- Two columns, 94 mm apart, guide two stages that slide up and down in a pipetting head. They also carry the stages' end stops.
- Datum: top face of the head's bottom plate, z = 0. The crown plate's underside lies at z = 74 mm, and the columns set this distance.
- Both plates have seats 5.01 mm wide and 3.2 mm deep, with a countersunk 3.4 mm hole through the plate on the same axis.
- The stages run on polymer bushes with a 6.04 mm bore.
- Stops are DIN 6799 clips for a 5 mm groove, 0.7 mm thick. The lower clip's underside stops one stage at z = 29.5 mm, and its top carries the other. The upper clip's underside lies at z = 70.2 mm.
- A stalled stage drive pushes up with 230 x 2π/0.25 x 0.16 = 925 N, shared by both columns.
- Greased mechanism nearby, room temperature.
- 300 a year.

One turned piece does three jobs: it spaces the plates, guides the stages and holds their stops. Turned in one piece, its shoulders, grooves and running surface stay true to each other.

The body is 6 mm in diameter, which leaves 0.04 mm in the bushes, and 74 mm long between shoulders. At each end a 4.99 mm spigot, 2.5 mm long, enters its seat with 0.02 mm of play. It ends 0.7 mm short of the seat's floor, so the shoulder carries the load. M3 threads, 11 mm deep, take a screw through each plate.

The grooves are 5 mm in diameter and 0.75 mm wide, at z = 29.5 and 70.2 mm. The upper one lies over the thread, which makes it the weakest section, a ring of 5 by 3 mm. At a stall it carries 462 / 12.6 = 37 N/mm², a small part of what stainless 303 bears.

The steel turns cleanly and is passivated, so the running surface needs no coating that could wear into the bushes.

CAD program (FreeCAD, mm):

```python
"""Column."""

import FreeCAD as App
import Part
from FreeCAD import Vector

SPACER_H = 9
HEAD_Z = 150
NOSE_T = 8
PLATE_T = 6
COLUMN_D = 6
CLIP_D = 5
CLIP_T = 0.7
CLIP_GROOVE = 0.75
SPIGOT_D = 4.99
SPIGOT_L = 2.5
LOCK_STROKE = 7.5
METER_STROKE = 19
FLANGE_T = 1
STAGE_H = 2 * PLATE_T + SPACER_H
LOCK_Z = HEAD_Z + NOSE_T + FLANGE_T
METER_Z = LOCK_Z + STAGE_H + LOCK_STROKE + CLIP_T
CLIPS_Z = (METER_Z - CLIP_T, METER_Z + STAGE_H + METER_STROKE)
CROWN_Z = CLIPS_Z[1] + 3.8
COLUMN_L, COLUMN_GROOVES, COLUMN_THREAD = CROWN_Z - HEAD_Z - NOSE_T, [z - HEAD_Z - NOSE_T for z in CLIPS_Z], 11


def tube(d, bore, length):
    return Part.makeCylinder(d / 2, length).cut(Part.makeCylinder(bore / 2, length))


column = Part.makeCylinder(COLUMN_D / 2, COLUMN_L)
spigot = Part.makeCylinder(SPIGOT_D / 2, COLUMN_L + 2 * SPIGOT_L, Vector(0, 0, -SPIGOT_L))
column = column.fuse(spigot).removeSplitter()

groove = tube(COLUMN_D + 2, CLIP_D, CLIP_GROOVE)
for z in COLUMN_GROOVES:
    column = column.cut(groove.translated(Vector(0, 0, z)))

# a thread is drawn at its major diameter
for z in (-SPIGOT_L, COLUMN_L + SPIGOT_L - COLUMN_THREAD):
    column = column.cut(Part.makeCylinder(3 / 2, COLUMN_THREAD, Vector(0, 0, z)))

result = column.removeSplitter()
Part.show(result)
```
